A bent steel bracket holds a sprung wheel carriage on a mobile robot. It is C-shaped: an upright wall, a short ledge below and a long shelf above, all 5 mm thick. Its open ends need stiffening, or the shelf will nod.

Take x out from the wall's face and z up from the ledge's top. The ledge reaches x 67. The shelf's underside is at z 172 and reaches x 141. Both inside bends have a radius of 10.

At each end the shelf is pushed up by a spring, 240 N at x 108, and on a hard bump by half the stop's load, 975 N at x 129. The carriage's lug moves between x 79 and 137, up to z 104, and ends 6.5 mm inside the bracket's end face. Indoor use; 2,400 a year.

The gusset is a flat 5 mm plate of S355, like the bracket it is welded to, laser-cut with no bends. Set flush with the bracket's end it leaves 1.5 mm to the carriage.

It touches wall, ledge and shelf, so it closes the C. The two corners at the wall are cut off by 12 mm, which clears the bends' 10 mm radius. Below, it stops at x 58 and goes straight up to z 97, then slopes out to x 136 under the shelf. That keeps it out of the lug's path. A 30 mm radius eases the inner corner.

The sloping arm is worst loaded at about x 100, where it is 41 mm tall: (240 × 8 + 975 × 29) × 6 / (5 × 41²) = 22 MPa. Stiffness and welding set the thickness, not strength.

The model, in CadQuery:

```python
"""Bracket gusset. Closes each end of the bracket, from ledge to shelf; x runs outward from the robot's middle plane, y up from the floor.

The wall's face is at x = 122 and the ledge's top at y = 48.
"""

import cadquery as cq

PLATE = 5
SPINE_X = 112
BAY_X = SPINE_X + PLATE
BRACKET_R = 10
SHELF_Z = 220
SHELF_REACH = 146
LEDGE_Z = 43
LEDGE_REACH = 72

wall, low, clip = BAY_X + PLATE, LEDGE_Z + PLATE, BRACKET_R + 2
waist, tip = BAY_X + LEDGE_REACH - 9, BAY_X + SHELF_REACH - 5

gusset = (
    cq.Workplane("XY")
    .polyline([
        (wall, low + clip),
        (wall + clip, low),
        (waist, low),
        (waist, 145),
        (tip, SHELF_Z - 12),
        (tip, SHELF_Z),
        (wall + clip, SHELF_Z),
        (wall, SHELF_Z - clip),
    ])
    .close()
    .extrude(PLATE)
    .edges(cq.selectors.NearestToPointSelector((waist, 145, PLATE / 2)))
    .fillet(30)
    .edges(cq.selectors.NearestToPointSelector((tip, SHELF_Z - 12, PLATE / 2)))
    .fillet(6)
)

result = gusset
```
